Where a T-slot runs out at the end of a gantry beam, a plug closes it and fills a notch in the end cover. Measured inward from the beam's front face, the slot has a mouth 8.2 mm wide through a lip 4.5 mm thick, then a room 14.6 mm wide to a depth of at least 9 mm. The cover is 6 mm thick, lies against the beam's end, and has a notch 12.4 mm wide and 5.2 mm deep, open to the front. The plug must end flush with both faces and stay in by itself once the cover is screwed on. Nothing loads it but fingers and vibration. We fit eight to a beam, 480 a year.

The shape has to lock into a slot and a notch at once. Printing it in PA12 powder gives the undercut without a mould, and 480 small pieces a year fit in few builds.

The head is 12 × 5 × 6 mm: as thick as the cover, and 0.2 mm smaller than the notch on each side. Behind it a tongue runs 6 mm into the beam. Its stem is 7.8 mm wide for the 8.2 mm mouth. Its foot is 12 mm wide and 4 mm thick and starts 0.2 mm behind the lip, so the plug can't be pulled out to the front.

The foot reaches 8.7 mm deep, while the notch ends at 5.2 mm. The cover therefore overlaps it by 3.5 mm and stops it from sliding out endways. No screw or glue is needed.

The part in FreeCAD (millimetres):

```python
"""Slot plug. Its head fills a notch of the end cover; its T-shaped tongue lies in the slot, where the cover traps it."""

import FreeCAD as App
import Part
from FreeCAD import Vector

SLOT_MOUTH = 8.2
SLOT_LIP = 4.5
COVER_T = 6
PLUG_W, PLUG_D, PLUG_TONGUE, PLUG_PLAY = 12, 5, 6, 0.2
PLUG_FOOT = 4

head = Part.makeBox(PLUG_W, PLUG_D, COVER_T, Vector(-PLUG_W / 2, 0, 0))

tongue_w = SLOT_MOUTH - 2 * PLUG_PLAY
tongue = Part.makeBox(tongue_w, PLUG_D, PLUG_TONGUE, Vector(-tongue_w / 2, 0, -PLUG_TONGUE))
foot = Part.makeBox(PLUG_W, PLUG_FOOT, PLUG_TONGUE, Vector(-PLUG_W / 2, SLOT_LIP + PLUG_PLAY, -PLUG_TONGUE))

plug = head.fuse(tongue.fuse(foot)).removeSplitter()

result = plug
Part.show(result)
```
